- The fixed axle of a sphere of nine rings and a ball, all turning on it dry. Datum: the ball's centre; up along the axle is positive.
- Upper support: 5.2 mm bore from 157.8 to 169 mm, then M5 thread to 175 mm.
- A knob with M5 thread 9 mm deep seats at 175 mm and locks the axle.
- Lower support: plain 5.2 mm bore from −157.8 to −175 mm.
- Ring bearings of 5.2 mm bore run anywhere between −157 and 157 mm.
- It goes in from below after everything else is in line, and must be turned and held by fingers at the lower end.
- Load: 50 N sideways, shared by the ball's bearing ends at ±40 mm.
- Never oiled; dry rooms. One per product, 200 a year.

The 5.2 mm bores call for 5 mm bar, so strength has to come from the steel. Each end of the ball's bearing puts 25 N on the rod, 118 mm from a support: 2.95 N·m, or 240 MPa. Bright C45 bears that, and its drawn surface is smooth enough to run on without grinding.

- **Length:** 364.5 mm. That leaves 7 mm below the lower support to grip, and 7.5 mm above the upper one for the knob.
- **Thread:** M5 over the top 16.7 mm. It reaches down to 165.8 mm, so no ring bearing ever runs on it.
- **Ends:** the threaded end has a 0.7 mm chamfer to start it in the bores and the thread. The bare lower end is rounded to 1.5 mm for the fingers.
- **Finish:** 5 µm of zinc protects it, since oil is ruled out.

CAD program (CadQuery, mm):

```python
"""Rod. z = 0 is its lower end, 182 mm below the ball's centre; z runs up the axle."""

import cadquery as cq

MERIDIAN_R, TUBE_D = 169, 12
ROD_D, ROD_TIP, ROD_TIP_R = 5, 7, 1.5
ROD_CHAMFER = 0.7
KNOB_GRIP = 7.5
TUBE_OUT = MERIDIAN_R + TUBE_D / 2
ROD_L = 2 * TUBE_OUT + ROD_TIP + KNOB_GRIP

result = (
    cq.Workplane("XY")
    .circle(ROD_D / 2)
    .extrude(ROD_L)
    .faces("<Z")
    .edges()
    .fillet(ROD_TIP_R)
    .faces(">Z")
    .edges()
    .chamfer(ROD_CHAMFER)
)
```
